- Gives the window of a white sheet-steel door a smooth, rounded edge and spaces the pane behind it.
- Datum: the window's centre, on the back of the 1.5 mm door skin.
- The skin's opening is 188 × 166 with 18 mm corners. The clear view must be at least 175 × 150.
- Four M4 studs stand on the skin at x ±102, y ±91. Each has a welded foot 6 mm across and 0.8 high.
- A pane of 224 × 202 with 10 mm corners lies flat against the bezel's back.
- Round each stud, in a 9 mm hole in the pane, a steel spacer 8 mm across, 4.3 in the bore and 2 high stands on the bezel's back and takes the nut's clamping.
- The studs are 12 long, and pane, screen, retainer and nut take 5.7 of that.
- Load: only the clamping of four M4 nuts. Indoors, wiped with solvent.
- Make 100 a year.

A 1.5 mm skin has a sharp edge and cannot itself be rounded to a useful radius. Rolling the edge in the skin would need a press tool, which 100 a year do not pay for. So I mill a separate frame from 6061 plate and coat it white like the door.

It is 5 mm thick, within the 6.3 mm that the studs leave. The opening is 180 × 158 with 14 mm corners. A 4 mm radius on its front edge starts exactly at the skin's 188 × 166 opening, so no flat ledge shows behind the skin's edge, and 1 mm of straight edge remains at the pane.

The frame does not cover the skin's own cut edge, which stands 1.5 mm in front of it all round the window and, left sharp, can cut a hand that wipes the pane. So I ask the door's designer to have the skin's front edge rounded by 0.3 mm, all round the opening, before the door is painted. That leaves 1.2 mm of the cut edge straight, so at the frame the opening is still 188 × 166 and the 4 mm radius still meets it.

The outline follows the pane, 224 × 202. The stud holes are 7 mm, so they clear the welded feet and the frame lies flat on the skin. When centred, they leave the 8 mm spacers a seat 0.5 mm wide, so they must not grow. Between each hole and the outer corner 6.5 mm of metal remains.

The part in FreeCAD (millimetres):

```python
"""Window bezel."""

import FreeCAD as App
import Part
from FreeCAD import Vector

WINDOW, WINDOW_R, WINDOW_ROUND = (180, 158), 14, 4
GLAZING = (224, 202)
BEZEL_T = 5
BEZEL_HOLE = 7
WINDOW_STUDS = [(x, y) for x in (-102, 102) for y in (-91, 91)]  # on the door skin


def rounded_plate(size, radius):
    plate = Part.makeBox(size[0], size[1], BEZEL_T, Vector(-size[0] / 2, -size[1] / 2, -BEZEL_T))
    corners = [e for e in plate.Edges if e.BoundBox.ZLength > BEZEL_T / 2]
    return plate.makeFillet(radius, corners)


opening = rounded_plate(WINDOW, WINDOW_R)

# the window's upper rim, inside the ring of studs
rim = App.BoundBox(
    -WINDOW[0] / 2 - 1, -WINDOW[1] / 2 - 1, -1,
    WINDOW[0] / 2 + 1, WINDOW[1] / 2 + 1, 1,
)

bezel = rounded_plate(GLAZING, 10).cut(opening)
bezel = bezel.makeFillet(WINDOW_ROUND, [e for e in bezel.Edges if rim.isInside(e.BoundBox)])

holes = [
    Part.makeCylinder(BEZEL_HOLE / 2, BEZEL_T + 2, Vector(x, y, -BEZEL_T - 1))
    for x, y in WINDOW_STUDS
]
result = bezel.cut(holes)
Part.show(result)
```
